- Six IEC 60320 C13 outlets in one piece, for the front of a rack power strip; 230 V, 10 A each.
- Datum: block centre, front face of a 1.2 mm steel cover; mm.
- Cover: 56 wide, window 49.8 × 104.2. The flange of the next outlet starts at y = 52.8.
- Outlet centres: x ±12.5; y 0, ±34.5. Line and neutral contacts at x ±14.5, 7 above and below each centre; earth contacts at x ±10.5.
- Contacts stand on a plane 21.2 behind the datum: 6 wide (x), 5.6 across, 18.6 tall.
- A rear shell meets that plane; 2.9 tapping screws come through it at (0, ±17.25) and reach 7 further.
- Locking cords have a barb at the top and bottom of each plug, at x ±14.5, up to 7.5 wide. They need a ledge 1.2 deep, 2 in from the outlet's face, and pull with 100 N.
- 60,000 a year.

The block holds live metal and needs narrow, deep detail, so it is injection-moulded in PBT-GF30 V0.

A 56 × 105 mm flange, 2 mm thick, laps the cover's face. Behind it, cups with 1.1 mm walls fill the window with 0.3 mm of play. Each plug's shroud enters a shaped groove, 21.2 mm deep from the flange's face, round a boss of 23 × 15.8 mm at its root. The chamfered outline lets the plug in only one way round.

The contact pockets are 6.6 × 6 mm at the back. Further cores in the bosses keep their walls even, and the hollows meet the front wall with a 0.75 mm radius.

The latch pockets open to the back, so no slide is needed. They lean 3° where they break into the groove, which lets the steel shut off cleanly. Each leaves a ledge 8 mm wide and 1.3 mm deep. On the 7.5 × 1.2 mm that a barb covers, 50 N makes 5.6 MPa.

The two screw bosses are 6.4 mm with 2.4 mm pilots.

The model, in CadQuery:

```python
"""C13 block."""

from math import radians, sqrt, tan
import cadquery as cq

WIDTH = 56
SHEET = 1.2
PROUD = 2
DRAFT = 0.5
ROW, COLUMN = 34.5, 12.5
ROWS = (-ROW, 0, ROW)
BLOCK_H = 105
C13_BOSS, C13_GROOVE = (15.8, 23, 4.4), (22, 29.4, 6)  # IEC 60320 C13: width, height, chamfer
C13_PINS, C13_OFFSET, C13_SLOT = 14, 4, (5, 2.8)  # IEC 60320 C14 blades, 4 x 2
LEAD_IN = 0.4
DIAMOND, NOTCH, SEAM, RIM_H = 10, 3, 0.6, 0.5  # sunk between the outlets' rims
C13_WALL = 1.1
FLOOR = 2
C13_POCKET = (6.6, 6)
POCKET_R = 0.5
ROOF_R = 0.75  # half a boss's wall, where its pockets and cores meet the front wall
LATCH_W, LATCH_DEPTH, LATCH_OVER = 8, 1.5, 0.2  # two pockets under each outlet's rim take a locking cord's barbs
SHUT_OFF = 3  # degrees that a latch pocket leans where it opens into the groove
C13_CORE_X, C13_CORE, C13_CORNER_CORE = -4.5, (3.8, 5.6), [(2.5, 4.2), (6.4, 4.2), (6.4, 6.5), (2.5, 10.4)]
POST_H = 20  # from the cover's back to the plane that the contacts stand on
BANK_BACK = -(SHEET + POST_H)
LATCH_FLARE = -BANK_BACK * tan(radians(SHUT_OFF))
BLOCK_SCREWS = [(0, side * ROW / 2) for side in (-1, 1)]
BOSS_D = 6.4
PILOT = 2.4


def location(x, y, angle=0):
    return cq.Location((x, y, 0), (0, 0, 1), angle)


def outline(points, radius):
    """A sketch from corners (x, y), all rounded."""
    return cq.Sketch().polygon([*points, points[0]]).vertices().fillet(radius)


def drafted(sketch, wide_z, narrow_z, taper=DRAFT):
    """Extrudes a sketch from one level to another, narrowing by the draft."""
    return cq.Workplane("XY", origin=(0, 0, wide_z)).placeSketch(sketch).extrude(narrow_z - wide_z, taper=taper)


def placed(part, places):
    """Copies of a part at each of the places."""
    return cq.Workplane(obj=cq.Compound.makeCompound([part.val().moved(place) for place in places]))


C13_PLACES = [location(side * COLUMN, y, 90 + side * 90) for side in (-1, 1) for y in ROWS]  # earth toward the middle
POLE_X, EARTH_X = COLUMN + C13_OFFSET / 2, COLUMN - C13_OFFSET / 2
LINE_BLADES = [(side * POLE_X, y + side * C13_PINS / 2) for side in (-1, 1) for y in ROWS]
NEUTRAL_BLADES = [(-x, y) for x, y in LINE_BLADES]
EARTH_BLADES = [(side * EARTH_X, y) for side in (-1, 1) for y in ROWS]
BLADES = [location(x, y) for x, y in EARTH_BLADES + LINE_BLADES + NEUTRAL_BLADES]
C13_LATCHES = [location(x, y + side * C13_GROOVE[1] / 2, 90 - side * 90) for x in (-POLE_X, POLE_X) for y in ROWS for side in (-1, 1)]


def c13_outline(size, grow=0):
    width, height, corner = size
    x, y = width / 2 + grow, height / 2 + grow
    corner += (2 - sqrt(2)) * grow
    return outline([(-x, -y), (x - corner, -y), (x, corner - y), (x, y - corner), (x - corner, y), (-x, y)], 2 + grow)


def latch_outline(grow, deeper):
    inside, outside = LATCH_OVER + grow, LATCH_DEPTH + deeper
    return cq.Sketch().push([(0, (outside - inside) / 2)]).rect(LATCH_W + 2 * grow, inside + outside)


def latch_walls():
    """Between two rows, the walls of facing latches are one."""
    grow = LATCH_FLARE + C13_WALL
    inside, outside = LATCH_OVER + grow, LATCH_DEPTH + C13_WALL
    end_y = ROW + C13_GROOVE[1] / 2 + (outside - inside) / 2
    return (
        cq.Workplane("XY")
        .rarray(2 * POLE_X, ROW, 2, 2)
        .rect(LATCH_W + 2 * grow, ROW - C13_GROOVE[1] + 2 * inside)
        .extrude(BANK_BACK, taper=DRAFT)
        .rarray(2 * POLE_X, 2 * end_y, 2, 2)
        .rect(LATCH_W + 2 * grow, inside + outside)
        .extrude(BANK_BACK, taper=DRAFT)
    )


def latch_pocket():
    """It runs from the back, beside the groove, up to the flange, which is the shoulder for the barb; all sides but the outer one lean."""
    leaning = drafted(latch_outline(LATCH_FLARE, LATCH_FLARE), BANK_BACK, 0, taper=SHUT_OFF)
    return leaning.intersect(drafted(latch_outline(2 * LATCH_FLARE, 0), BANK_BACK, 0))


def roofed(sketch):
    """A hollow from the back up to the front wall, which it meets with a radius."""
    return drafted(sketch, BANK_BACK, 0).faces(">Z").edges().fillet(ROOF_R)


def square_pocket(size):
    """Its upright corners are tighter than the roof's, and clear a contact's edges."""
    rounded = cq.Sketch().rect(*size).vertices().fillet(POCKET_R)
    return roofed(cq.Sketch().rect(*size)).intersect(drafted(rounded, BANK_BACK, 0))


# flange
rims = (
    cq.Workplane("XY", origin=(0, 0, PROUD))
    .rarray(1, ROW, 1, 4)
    .polygon(4, DIAMOND * sqrt(2))
    .extrude(-RIM_H)
    .rarray(1, ROW, 1, 2)
    .rect(WIDTH, SEAM)
    .extrude(-RIM_H)
    .rarray(WIDTH, ROW, 2, 2)
    .polygon(4, NOTCH * sqrt(2))
    .extrude(-RIM_H)
)
block = (
    cq.Workplane("XY")
    .rect(WIDTH, BLOCK_H)
    .extrude(PROUD)
    .edges("|Z")
    .fillet(1)
    .faces(">Z")
    .edges()
    .chamfer(LEAD_IN)
    .cut(rims)
)

# cups behind it, joined in the middle, and screw bosses
cups = placed(drafted(c13_outline(C13_GROOVE, C13_WALL), 0, BANK_BACK), C13_PLACES)
joints = (
    cq.Workplane("XY")
    .pushPoints([(0, y) for y in ROWS])
    .rect(COLUMN, C13_GROOVE[1] - 2 * C13_GROOVE[2] + 2 * C13_WALL + 2)
    .extrude(BANK_BACK, taper=DRAFT)
)
screw_bosses = cq.Workplane("XY").pushPoints(BLOCK_SCREWS).circle(BOSS_D / 2).extrude(BANK_BACK, taper=DRAFT)
block = block.union(cups).union(joints).union(screw_bosses).union(latch_walls())

# grooves for the plugs' shrouds, cored bosses, blade slots, pockets for contacts and latches, pilot holes
floor = BANK_BACK + FLOOR
pilots = (
    cq.Workplane("XY", origin=(0, 0, BANK_BACK))
    .pushPoints(BLOCK_SCREWS)
    .circle(PILOT / 2)
    .extrude(-BANK_BACK, taper=DRAFT)
)
corner_cores = roofed(outline(C13_CORNER_CORE, 1)).mirror("XZ", union=True)
block = (
    block.cut(placed(drafted(c13_outline(C13_GROOVE), PROUD, floor), C13_PLACES))
    .cut(placed(drafted(c13_outline(C13_GROOVE, LEAD_IN), PROUD, PROUD - 2 * LEAD_IN, taper=45), C13_PLACES))
    .union(placed(drafted(c13_outline(C13_BOSS), floor, PROUD), C13_PLACES))
    .cut(placed(drafted(cq.Sketch().rect(*C13_SLOT), PROUD, 0, taper=7), BLADES))
    .cut(pilots)
    .cut(placed(square_pocket(C13_POCKET), BLADES))
    .cut(placed(latch_pocket(), C13_LATCHES))
    .cut(placed(square_pocket(C13_CORE), [place * location(C13_CORE_X, 0) for place in C13_PLACES]))
    .cut(placed(corner_cores, C13_PLACES))
)

result = block
```
